A solder pot is emptied through a valve in its rear wall, and this part opens and shuts that valve. Distances run outward along the valve's axis from the pot's inner face. An 8 mm bore ends in a seat edge at 8.2 mm; behind it a 14 mm chamber runs to the valve's outer end at 86, with a 10 mm side outlet centred at 60. The last 19 mm are tapped M16x2. A door closes 52 mm beyond the valve's end. The solder is tin-silver-copper at up to 300 °C, which dissolves stainless steel. The pressure at the seat is only about 10 kPa, but it must hold for months and then open with a common spanner. Yearly need: 120.

Solder pushes on the 8 mm seat with only 0.01 N/mm² x 50 mm² = 0.5 N, so tightness depends on the contact and not on strength. A 60° cone, from 5 to 10 mm in diameter, meets the seat's edge in a narrow ring and centres itself.

Titanium grade 2 resists the solder. It also tends to gall, so the thread runs in graphite paste.

The stem is 10 mm thick. In the 14 mm chamber it leaves a ring of 75 mm², more than the seat's 50. The M16 thread starts at 70 mm, beyond the outlet's edge at 65. Three turns draw the needle back 6 mm, and its tip then stands clear of the seat. There it must stop: a plain thread, 16 mm deep in the valve, lets go after eight turns, and solder at 300 °C runs straight out at the hand on the spanner. So the thread ends in a shoulder at 80 mm, and a 12 mm neck leads from there to the flats at 92. The valve's designer is asked for a 3 mm steel plate with a 12.5 mm slot, which slides over the neck from the side, and for three tapped holes M4 on a 23 mm circle in the valve's end, where button screws hold it. The shoulder meets this plate after three turns, with all 10 mm of thread still in the valve. No pot may be filled without the plate. A hand's 15 Nm on the spanner twists the neck with 44 N/mm², which grade 2 bears even at 300 °C.

18 mm stay outside, well short of the door, with two flats 13 mm across for a spanner. All but the flats is turned on 16 mm bar.

The part in CadQuery (millimetres):

```python
"""Drain needle, drawn shut. The origin is on the valve's axis at the pot's inner face, and z points outward."""

import math
import cadquery as cq

BOTH = (-1, 1)

DRAIN_THREAD = 16
DRAIN_HEAD = (30, 86)
DRAIN_SEAT = 8
DRAIN_ROOM = (14, 10)
NEEDLE_TIP, NEEDLE_STEM, NEEDLE_ANGLE, DRILL_ANGLE = 5, 10, 60, 118
NEEDLE_THREAD, NEEDLE_END, NEEDLE_FLATS = 16, 18, (13, 12)  # lengths in the valve and before it; across and along the flats
NEEDLE_NECK, NEEDLE_LIFT = 12, 6  # diameter in the slot of the valve's stop plate; way from the thread's shoulder to that plate


def cone_length(d0, d1, angle):
    return (d1 - d0) / 2 / math.tan(math.radians(angle / 2))


SEAT_Z = DRAIN_ROOM[1] - cone_length(DRAIN_SEAT, DRAIN_ROOM[0], DRILL_ANGLE)
NEEDLE_ROOT, NEEDLE_TOP = DRAIN_HEAD[1] - NEEDLE_THREAD, DRAIN_HEAD[1] + NEEDLE_END
NEEDLE_SHOULDER = DRAIN_HEAD[1] - NEEDLE_LIFT
THREAD_LEAD = 1.5  # chamfer where a thread begins

tip, stem = ((d / 2, SEAT_Z + cone_length(DRAIN_SEAT, d, NEEDLE_ANGLE)) for d in (NEEDLE_TIP, NEEDLE_STEM))
r, (across, length) = DRAIN_THREAD / 2, NEEDLE_FLATS

needle = (
    cq.Workplane("XZ")
    .polyline([
        (0, tip[1]),
        tip,
        stem,
        (stem[0], NEEDLE_ROOT),
        (r - THREAD_LEAD, NEEDLE_ROOT),
        (r, NEEDLE_ROOT + THREAD_LEAD),
        (r, NEEDLE_SHOULDER),
        (NEEDLE_NECK / 2, NEEDLE_SHOULDER),
        (NEEDLE_NECK / 2, NEEDLE_TOP - length),
        (r, NEEDLE_TOP - length),
        (r, NEEDLE_TOP),
        (0, NEEDLE_TOP),
    ])
    .close()
    .revolve(360, (0, 0, 0), (0, 1, 0))
)
flats = (
    cq.Workplane("XY", origin=(0, 0, NEEDLE_TOP))
    .pushPoints([(0, j * (across / 2 + r)) for j in BOTH])
    .rect(2 * r, 2 * r)
    .extrude(-length)
)

result = needle.cut(flats)
```
